- Passes the force of a central M6 screw, about 9 kN, to taper rings deep inside a belt pulley.
- Datum: the pulley's front face. The pulley's bore is 24 across, and the rings, 19 × 24, begin 48.4 mm inside.
- The shaft, 19 across, ends 47 mm inside, so the sleeve's far end passes over it.
- In front, a washer 31 across, with a 19.1 mm pilot 3 long, presses on the sleeve. The washer must never rest on the pulley, even as the rings settle inward.
- 3,000 a year.

The force has to reach the rings and nothing else, which sets the length. At 49.4 mm the sleeve stands 1 mm out of the pulley, so the washer keeps clear while the rings settle, and the screw's whole force goes into the grip.

It is a plain tube, turned and bored from free-cutting steel, parted off and faced. The outside is 23.9, which slides in the 24 mm bore. The inside is 19.2, which passes over the shaft's end and centres the washer's pilot. That leaves a 2.35 mm wall and a section of 159 mm², so 9 kN presses it with 57 MPa, low for this steel.

Both ends are square, to load the rings evenly, and have 0.3 mm chamfers so that no burr catches in the bore.

CAD program (CadQuery, mm):

```python
"""Thrust sleeve. z = 0 is the end under the washer, 1 mm in front of the pulley's front face; z points into the pulley.
PULLEY_AT and RING_AT are distances behind the motor's flange face, so they are negative in front of it."""

import cadquery as cq

PULLEY_AT = -87
RINGS = 2
RING_L = 6.3
RING_SEAT = 61
SLEEVE_D, SLEEVE_BORE, WASHER_GAP = 23.9, 19.2, 1
RING_AT = PULLEY_AT + RING_SEAT - RINGS * RING_L
SLEEVE_L = RING_AT - PULLEY_AT + WASHER_GAP  # the washer stays clear of the pulley, so the screw's whole force goes into the rings
outside = SLEEVE_D
bore = SLEEVE_BORE
length = SLEEVE_L
edge = 0.3

result = (
    cq.Workplane("XY")
    .circle(outside / 2)
    .circle(bore / 2)
    .extrude(length)
    .edges("%CIRCLE")
    .chamfer(edge)
)
```
